This part carries a round 9 mm cable and a bare 4.1 mm earth wire through the wall of an outdoor box, and squeezes a rubber plug round them when a cap is tightened.

Measured from the face that meets the wall's washer:
- Inward: washer 2.4 mm when squeezed, wall 3.4 mm with a 28 mm hole, locknut 3 mm thick with 3/4-14 pipe thread (26.7 mm, pitch 1.814 mm).
- Outward: the cap has an M30 x 1.5 thread 14 mm deep and, from 16.2 mm in, a 45 degree cone that narrows from 30 to 20 mm. It travels 1.9 mm from first touch to tight.
- Plug: 24.4 mm across, 14.5 mm long. Cable at (-3, 3), earth wire at (5, -4.5) from the axis.

The axis runs 26 mm above the roof. Cable pull 156 N, -35 to +75 °C, rain and sun, flame-retardant. We need 100,000 a year.

The cap's cone has to become a squeeze on the plug, so the end is split into twelve fingers that bend inward. Flame-retardant nylon bends without cracking and can be moulded with both threads, using two slides.

The fingers are 11.5 mm long and taper from about 1.3 to 1 mm. Pushed in 1.9 mm, they strain 1.5 x 1.3 x 1.9 / 11.5² = 2.8% at the root. The 1.5 mm slots add up to 18 mm round the ring, and the fingers use 12 mm of that, so they do not jam against each other.

The plug stands on a narrow ledge and on twelve ribs, which support it without a thick wall. The nipple's bore is 19.4 mm, because both wires reach 8.8 mm from the axis.

The threaded nipple is 16 mm long: washer, wall and nut take 8.8 mm. The 36 mm hexagon is trimmed to 40 mm over its corners and clears the roof by 6 mm. Its two sunk panels lie in the flats at y = ±18 mm and are 0.8 mm deep.

The model, in CadQuery:

```python
"""Gland body."""

import cadquery as cq

DRAFT = 0.5  # degrees, on the ribs
PIPE_D = 26.7
NIPPLE_L, NIPPLE_BORE, GLAND_BORE = 16, 19.4, 22.4
SHOULDER_AF, SHOULDER_D, SHOULDER_H = 36, 40, 5
CAP_THREAD_D = 30
THREAD_END = 20.5
SEAT_D, SEAT_Z, SEAT_RIBS, SEAT_RIB_T = 24.4, 16, 12, 1.5  # the seal stands on a ledge and on ribs in the bore
FINGERS, FINGER_D, FINGER_END, FINGER_GAP, FINGER_BEVEL = 12, 26.4, 32, 1.5, 0.5


def turned(*profile):
    """A solid about z from (radius, z) points."""
    return cq.Workplane("XZ").polyline(profile).close().revolve()


bore, seat, finger = GLAND_BORE / 2, SEAT_D / 2, FINGER_D / 2
gland = (
    cq.Workplane("XY")
    .polygon(6, 2 * SHOULDER_AF / 3 ** 0.5)  # measured over the corners; two of them lie on the x axis, and two flats face +-y
    .extrude(SHOULDER_H, taper=1)
    .intersect(cq.Workplane("XY").circle(SHOULDER_D / 2).extrude(SHOULDER_H, taper=1))
)
gland = gland.union(
    turned((0, -NIPPLE_L), (PIPE_D / 2 - 1, -NIPPLE_L), (PIPE_D / 2, 1 - NIPPLE_L), (PIPE_D / 2, 0), (CAP_THREAD_D / 2, 0),
           (CAP_THREAD_D / 2, THREAD_END), (finger + 0.2, THREAD_END), (finger, FINGER_END - FINGER_BEVEL),
           (finger - FINGER_BEVEL, FINGER_END), (0, FINGER_END))
)
gland = gland.cut(
    turned((0, -NIPPLE_L), (NIPPLE_BORE / 2 + 0.2, -NIPPLE_L), (NIPPLE_BORE / 2, -1), (bore - 0.2, 0.5), (bore, SEAT_Z),
           (seat - 0.2, SEAT_Z), (seat, FINGER_END), (0, FINGER_END))
)
ribs = (
    cq.Workplane("XY", origin=(0, 0, -1))
    .polarArray(NIPPLE_BORE / 2 + 0.1, 0, 360, SEAT_RIBS)
    .rect(2, SEAT_RIB_T, centered=(False, True))
    .extrude(SEAT_Z + 1, taper=DRAFT)
)
gland = gland.union(ribs)

# Slots between the fingers that the cap's cone bends onto the seal
slots = (
    cq.Workplane("XY", origin=(0, 0, FINGER_END))
    .polarArray(seat, 0, 360, FINGERS)
    .rect(5, FINGER_GAP)
    .extrude(-(FINGER_END - THREAD_END), taper=1)
)
gland = gland.cut(slots)

# Sunk panels in two flats
panels = (
    cq.Workplane("XY", origin=(0, 0, SHOULDER_H / 2))
    .rarray(1, SHOULDER_AF, 1, 2)
    .box(14, 1.6, 3)
)
result = gland.cut(panels)
```
